Left half of a tracker's turning head. It grips the pan servo and holds the horn against which the tilt servo turns.

- Datum: pan axis, x right, y to the rear, z up from the tower top, in mm. The halves meet at x = 0.
- Pan servo: case 12.2 wide, y −16.8 to 6.1, z 11.8 to 34.5. Ears y −21.5 to 10.8, z 16 to 18.5.
- Right half: locating holes 1.9 across, 4 deep, at y −23.75 and 13.05, z 16.5. Its 2 mm tapping screws arrive at the same y, z 19.7, and reach 5 past the joint.
- Tilt axis: y −29.5, z 40. The tilt servo's gear boss ends at x −15.7.
- Its horn goes in from outside: 1.5 thick, inner face at x −19, hub 7 across, one arm with its 4 wide tip centred 12.5 to the rear, with a 1.2 screw at 11.
- Loads: 0.127 N m on the horn; 20 N down or 10 N sideways at the axis, all on this half.
- 3,000 a year.

One piece has to be a half-box round a servo and an arm out to another axis, so it is moulded in ABS.

The half-box is 42.5 mm long and 9 mm deep. It takes the servo's ears in a slot, which stops the case from sliding up or down. Its top and underside lean 3°, because the mould's halves shut on each other there.

From the box the part flares out to a 2 mm wall. Its inner face is at x = −16, 0.3 mm clear of the gear boss. The horn lies in an outside pocket 1.5 mm deep over a 3 mm floor. The arm bears on the pocket's sides; its screw only keeps it in.

A window lightens the wall. The 20 N acts just 2.9 mm in front of the box, but the sideways 10 N would bend two narrow bars. A 1.4 mm gusset ties the front one to the box. The deflection, estimated at about 0.5 mm, is still to be tested.

Two dowels, 1.8 × 3 mm, locate the other half.

The part in FreeCAD (millimetres):

```python
"""Left cheek."""

import math
import FreeCAD as App
import Part
from FreeCAD import Vector

TAP_PILOT = 1.6
FINE_PILOT = 0.9
DRAFT, SEAT_DRAFT, BLEND, LEAD_IN = 1.0, 0.5, 0.8, 0.3
SERVO_L, SERVO_W, SERVO_H = 22.9, 12.2, 30.0
SERVO_MID = (SERVO_L - SERVO_W) / 2
EAR_Z = 16.0
EAR_T = 2.5
EAR_SPAN = 32.2
HORN_T = 1.5
HORN_HUB = 7.0
HORN_TIP = 4.0
ARM_L = 12.5
ARM_SCREW = 11.0
HORN_PLAY = 0.1
FOOT_T = 3.0
PAN_SERVO_Z = FOOT_T + HORN_T + SERVO_H
TILT_Y, TILT_Z = -29.5, 40.0
BOX_L, BOX_HALF, BOX_Z, BOX_TOP, BOX_PLAY = 42.5, 9.0, 14.2, 22.5, 0.1
BOX_DRAFT, BOX_KNEE = 3.0, 9.4  # the mould's halves shut on each other along the box's top and underside; the top meets the flare at the knee
BOX_CORE = 1.6
BOX_SCREWS = 36.8
BOX_SCREW_Z = 19.7
PILOT_DEPTH = 6.5
DOWEL_D = 1.8
DOWEL_L = 3.0
DOWEL_Z = 16.5
FLARE_Z, FLARE_ANGLE, WALL = 20.0, 40.0, 2.0
LEFT_WALL = 16.0
EYE_R, SHOULDER_Y, WINDOW_BAR = 5.0, -14.0, 4.8
RIB_T, RIB_FOOT, RIB_TOP = 1.4, 4.0, 36.5  # a gusset inside the left cheek
TILT_SERVO_X = 11.0  # the servo's bottom; its spline points to -x
OUTWARD, INWARD = Vector(-1, 0, 0), Vector(1, 0, 0)


def slope(degrees):
    return math.tan(math.radians(degrees))


BOX_HOLES = [(-SERVO_MID + k * BOX_SCREWS / 2, BOX_SCREW_Z) for k in (-1, 1)]
DOWELS = [(y, DOWEL_Z) for y, _ in BOX_HOLES]
HORN_SEAT_X = TILT_SERVO_X - SERVO_H


def prism(points, direction):
    return Part.Face(Part.makePolygon(points + points[:1])).extrude(direction)


def tapered_block(x, travel, y, z, length, height, taper):
    """A block centred on (y, z) that runs from x by travel and narrows on the way."""
    wires = []
    for at, inset in ((x, 0), (x + travel, abs(travel) * slope(taper))):
        dy, dz = length / 2 - inset, height / 2 - inset
        corners = [Vector(at, y + j * dy, z + k * dz) for j, k in ((-1, -1), (1, -1), (1, 1), (-1, 1))]
        wires.append(Part.makePolygon(corners + corners[:1]))
    return Part.makeLoft(wires, True, True)


def horn_blank(x, depth, grow, taper):
    """Hub and tapered arm, from x outward."""
    end_grow = grow - depth * slope(taper)
    wires = []
    for at, g in ((x, grow), (x - depth, end_grow)):
        tip, end = HORN_TIP / 2 + g, TILT_Y + ARM_L
        points = [Vector(at, end, TILT_Z - tip), Vector(at, TILT_Y, TILT_Z - tip - 0.6),
                  Vector(at, TILT_Y, TILT_Z + tip + 0.6), Vector(at, end, TILT_Z + tip)]
        arc = Part.Arc(points[-1], Vector(at, end + tip, TILT_Z), points[0]).toShape()
        wires.append(Part.Wire(Part.makePolygon(points).Edges + [arc]))
    arm = Part.makeLoft(wires, True, True)
    hub = Part.makeCone(HORN_HUB / 2 + grow, HORN_HUB / 2 + end_grow, depth, Vector(x, TILT_Y, TILT_Z), OUTWARD)
    return hub.fuse(arm).removeSplitter()


def cheek_inside(wall):
    """The cheek's inner side as (distance from the joint face, height), from the box's top to above the eye."""
    knee = BOX_TOP + BOX_KNEE * slope(BOX_DRAFT)
    return [(0, BOX_TOP), (BOX_KNEE, knee), (wall, knee + (wall - BOX_KNEE) * slope(FLARE_ANGLE)), (wall, TILT_Z + 2 * EYE_R)]


def servo_seat():
    """Half of the room for the pan servo's case and ears."""
    depth = SERVO_W / 2
    ease = 2 * (BOX_PLAY + depth * slope(SEAT_DRAFT))
    case = tapered_block(0, -depth, -SERVO_MID, BOX_TOP - EAR_T, SERVO_L + ease, EAR_Z, SEAT_DRAFT)
    ears = tapered_block(0, -depth, -SERVO_MID, PAN_SERVO_Z - EAR_Z - EAR_T / 2, EAR_SPAN + ease, EAR_T + ease - BOX_PLAY, SEAT_DRAFT)
    # cores out the box's ends
    core = tapered_block(0, -depth, -SERVO_MID, BOX_TOP - WALL, EAR_SPAN, BOX_CORE, SEAT_DRAFT)
    # lead-in for the case
    lead_in = tapered_block(0, -3 * LEAD_IN, -SERVO_MID, BOX_TOP - EAR_T, SERVO_L + ease + 2 * LEAD_IN, EAR_Z, 30)
    return case.multiFuse([ears, core, lead_in]).removeSplitter()


def cheek(wall, window_top):
    """Half of the box round the pan servo, a flare, and a wall with a window that rises to the tilt axis."""
    front, rear, top, outer = -SERVO_MID - BOX_L / 2, -SERVO_MID + BOX_L / 2, TILT_Z + EYE_R, wall + WALL
    inside = cheek_inside(wall)
    section = [(0, BOX_Z), (BOX_HALF, BOX_Z + BOX_HALF * slope(BOX_DRAFT)), (BOX_HALF, FLARE_Z), (outer, FLARE_Z + (outer - BOX_HALF) * slope(FLARE_ANGLE)),
               (outer, inside[-1][1]), *inside[::-1]]
    heel, sill = BOX_TOP + 1, inside[2][1] + 1
    run = (rear - SHOULDER_Y) / (top - heel)
    slant = math.hypot(1, run)
    brace = [(rear - (z - heel) * run - WINDOW_BAR * slant, z) for z in (sill, window_top)]

    def outline(x, inset):
        """The cheek seen from the side, with every edge moved in by inset."""
        r = EYE_R - inset
        points = [Vector(x, y, z) for y, z in (
            (TILT_Y, TILT_Z - r),
            (front + inset, TILT_Z - r),
            (front + inset, BOX_Z - 1 + inset),
            (rear - inset, BOX_Z - 1 + inset),
            (rear - inset, heel - inset * (slant - 1) / run),
            (SHOULDER_Y - inset * (slant - run), top - inset),
            (TILT_Y, top - inset))]
        arc = Part.Arc(points[-1], Vector(x, TILT_Y - r, TILT_Z), points[0]).toShape()
        return Part.Wire(Part.makePolygon(points).Edges + [arc])

    length = outer + 1
    body = Part.makeLoft([outline(0, 0), outline(-length, length * slope(SEAT_DRAFT))], True, True)

    bends = prism([Vector(-u, -BOX_L, z) for u, z in section], Vector(0, 2 * BOX_L, 0))
    bends = bends.makeFillet(BLEND, [e for e in bends.Edges
                                     if e.BoundBox.YLength > BOX_L and abs(e.CenterOfMass.x) > 1 and e.CenterOfMass.z < TILT_Z])
    body = body.common(bends)

    corners = [(front + WINDOW_BAR, sill), *brace, (front + WINDOW_BAR, window_top)]
    window = prism([Vector(-wall, y, z) for y, z in corners], Vector(-WALL, 0, 0))
    window = window.makeFillet(1.0, [e for e in window.Edges if e.BoundBox.XLength > WALL / 2])
    return body.cut(window).cut(servo_seat())


def cheek_pilots():
    pilots = []
    for y, z in BOX_HOLES:
        at = Vector(0, y, z)
        hole = Part.makeCone(TAP_PILOT / 2, TAP_PILOT / 2 - PILOT_DEPTH * slope(SEAT_DRAFT), PILOT_DEPTH, at, OUTWARD)
        lead_in = Part.makeCone(TAP_PILOT / 2 + LEAD_IN, TAP_PILOT / 2 - LEAD_IN, 2 * LEAD_IN, at, OUTWARD)
        pilots.append(hole.fuse(lead_in))
    return pilots


def left_gusset():
    """Ties the wall's front bar to the box; it thins toward the joint face."""
    y, knee = -SERVO_MID - BOX_L / 2 + WINDOW_BAR - RIB_T, cheek_inside(LEFT_WALL)[2][1]
    gusset = tapered_block(-LEFT_WALL - WALL / 2, LEFT_WALL, y, TILT_Z - EYE_R, RIB_T, TILT_Z, SEAT_DRAFT)
    side = [(-RIB_FOOT, BOX_TOP - 0.5), (-RIB_FOOT, BOX_TOP + 0.5), (-LEFT_WALL, RIB_TOP), (-LEFT_WALL - WALL / 2, RIB_TOP),
            (-LEFT_WALL - WALL / 2, knee), (-BOX_HALF, BOX_TOP - 0.5)]
    return gusset.common(prism([Vector(x, -BOX_L, z) for x, z in side], Vector(0, 2 * BOX_L, 0)))


rim = 1.1
left = cheek(LEFT_WALL, TILT_Z - EYE_R).fuse(left_gusset())
for y, z in DOWELS:
    dowel = Part.makeCone(DOWEL_D / 2, DOWEL_D / 2 - DOWEL_L * slope(SEAT_DRAFT), DOWEL_L, Vector(0, y, z), INWARD)
    dowel = dowel.makeChamfer(LEAD_IN, [e for e in dowel.Edges if e.BoundBox.XMin > DOWEL_L / 2])
    left = left.fuse(dowel)
left = left.removeSplitter()
for y, z in DOWELS:  # cores behind the dowels
    depth = BOX_HALF - WALL
    left = left.cut(Part.makeCone(DOWEL_D / 2, DOWEL_D / 2 - depth * slope(SEAT_DRAFT), depth, Vector(-BOX_HALF, y, z), INWARD))

outer = -LEFT_WALL - WALL
left = left.fuse(horn_blank(outer, outer - HORN_SEAT_X + HORN_T, HORN_PLAY + rim, DRAFT)).removeSplitter()
left = left.cut(horn_blank(HORN_SEAT_X, HORN_T, HORN_PLAY, -SEAT_DRAFT))
depth = -LEFT_WALL - HORN_SEAT_X
for y, radius in ((TILT_Y, HORN_HUB / 2 + HORN_PLAY), (TILT_Y + ARM_SCREW, FINE_PILOT / 2)):
    left = left.cut(Part.makeCone(radius, radius + depth * slope(SEAT_DRAFT), depth, Vector(-LEFT_WALL, y, TILT_Z), OUTWARD))
for pilot in cheek_pilots():
    left = left.cut(pilot)

result = left.removeSplitter()
Part.show(result)
```
